This part is the lower bay of a robot chassis: an open-topped channel along the robot that holds a 37 kg battery, three times that over kerbs. Measure from its middle, with height from the top of its floor. An upright aluminium frame, 296 wide and 210 high, is welded into each end, with its outer face at x = ±405. The pack rests on cross members 292 long that lie flat on the floor and are welded in. Side floors join the walls at height 115 and open the bay sideways between x = ±306.5; end floors join at height 210 beyond that. Each wall carries four M4 press-in studs for cable clips, at x = ±317.3, height 47.4, and x = ±376.4, height 34.9. Tyres swing to 164 from the centre line and throw water. Fitters slide the pack through the end. We need 100 a year.

The bay needs a watertight floor, two walls and no seam where the tyres throw water, so I fold it from one piece: 2 mm 5052-H32, laser-cut and bent twice into a U. 5052 bends tightly and welds well. The inside radius is only 2 mm, which leaves 296 − 4 = 292 mm of flat floor, exactly what the cross members need. They carry the pack from wall to wall, so the thin floor doesn't have to span under it.

Outside, the channel is 300 wide and leaves 14 mm to the swinging tyres. The walls stand 210 above the floor at the ends and are cut down to 115 over the middle 613 mm, where the side floors join. The stud holes, 4 mm, are cut flat with the outline. The outer edge at both ends is broken by 0.4 mm, because hands and cables pass there.

The model, in build123d:

```python
"""Trough. The solid's z = 0 is the underside of the floor, 2 mm below the brief's datum; SKIRT_Z, WING_Z, BAY_Z and the lead's heights are from the ground."""

from build123d import *

SHEET_T, BEND_R = 2, 2
SKIRT_Z = 440
WING_Z = 345
BAY_X, BAY_Y, BAY_Z = 405, 150, 228
WING_MOUTH_X = 306.5
STUD_D = 4
EDGE_BREAK = 0.4  # on the cut edges that a hand meets
MOTOR_CABLE_D = 8
LEAD_END, LEAD_FALL, LEAD_RISE, LEAD_BIGHT = (390, 258), 72, 40, 53  # on the trough's wall it falls, and rises into its last clip
P_CLIP_W, P_CLIP_T, P_CLIP_REACH = 12, 1.5, 14


def bent_section(outer, t, r):
    """A strip of thickness t to the left of the line `outer`, bent with the inner radius r."""
    points = [Vector(*p) for p in outer]
    ways = [(b - a).normalized() for a, b in zip(points, points[1:])]
    normals = [Vector(-w.Y, w.X) for w in ways]
    inner = [p + (m + n) * (t / (1 + m.dot(n))) for p, m, n in zip(points, normals[:1] + normals, normals + normals[-1:])]
    with BuildSketch() as section:
        Polygon(*points, *reversed(inner), align=None)
        for k in range(1, len(points) - 1):
            radii = (r + t, r) if ways[k - 1].cross(ways[k]).Z > 0 else (r, r + t)
            for corner, radius in zip((points[k], inner[k]), radii):
                fillet(section.vertices().sort_by_distance(corner)[0], radius)
    return section.sketch


def outer_edges(face, outer, plane=Plane.XY):
    """The edges of a bent strip's cut face that follow the line `outer`, drawn in the plane."""
    line = Wire.make_polygon([plane.from_local_coords(p) for p in outer], close=False)
    return face.edges().filter_by(lambda e: all(line.distance_to(end) < 0.01 for end in e.vertices()))


def holes(places, diameter, z=0, depth=None):
    """Holes along z, to a depth from the face at z, or right through."""
    with Locations(*[(x, y, z) for x, y in places]):
        Hole(diameter / 2, depth)


UP = (Align.CENTER, Align.CENTER, Align.MIN)
TROUGH_LINE = [(-BAY_Y, SKIRT_Z - BAY_Z), (-BAY_Y, 0), (BAY_Y, 0), (BAY_Y, SKIRT_Z - BAY_Z)]
P_CLIP_LIFT = MOTOR_CABLE_D / 2 + P_CLIP_T
LEAD_Y, LEAD_Z = BAY_Y + P_CLIP_LIFT, WING_Z - P_CLIP_LIFT
FALLING, RISING = (Vector(1, 0, 0).rotate(Axis.Y, angle) for angle in (LEAD_FALL, -LEAD_RISE))
LEAD_LAST = Vector(LEAD_END[0], LEAD_Y, LEAD_END[1])
LEAD_LOW = LEAD_LAST - RISING * LEAD_BIGHT
LEAD_HIGH = LEAD_LOW + FALLING * ((LEAD_Z - LEAD_LOW.Z) / FALLING.Z)


def clip_seat(on_lead, toward_lead, normal):
    """A P-clip's stud on the shell's face, the way from there to the lead, and the face's normal."""
    return on_lead - toward_lead * P_CLIP_REACH - Vector(normal) * P_CLIP_LIFT, toward_lead, Vector(normal)


TROUGH_SEATS = [clip_seat((LEAD_HIGH + LEAD_LOW) / 2, FALLING.rotate(Axis.Y, -90), (0, 1, 0)),
                clip_seat(LEAD_LAST - RISING * (P_CLIP_W / 2), RISING.rotate(Axis.Y, 90), (0, 1, 0))]
TROUGH_STUDS = [(end * stud.X, stud.Z - BAY_Z) for stud, *_ in TROUGH_SEATS for end in (-1, 1)]

with BuildPart() as trough:
    extrude(Plane.YZ * bent_section(TROUGH_LINE, SHEET_T, BEND_R), BAY_X, both=True)
    for k, x in ((0, -BAY_X), (-1, BAY_X)):
        chamfer(outer_edges(trough.faces().sort_by(Axis.X)[k], TROUGH_LINE, Plane.YZ.offset(x)), EDGE_BREAK)
    with Locations((0, 0, WING_Z - BAY_Z)):
        Box(2 * WING_MOUTH_X, 2 * BAY_Y, SKIRT_Z - WING_Z, align=UP, mode=Mode.SUBTRACT)
    with Locations(Plane.XZ):
        holes(TROUGH_STUDS, STUD_D)  # M4 self-clinching studs

result = trough.part
```
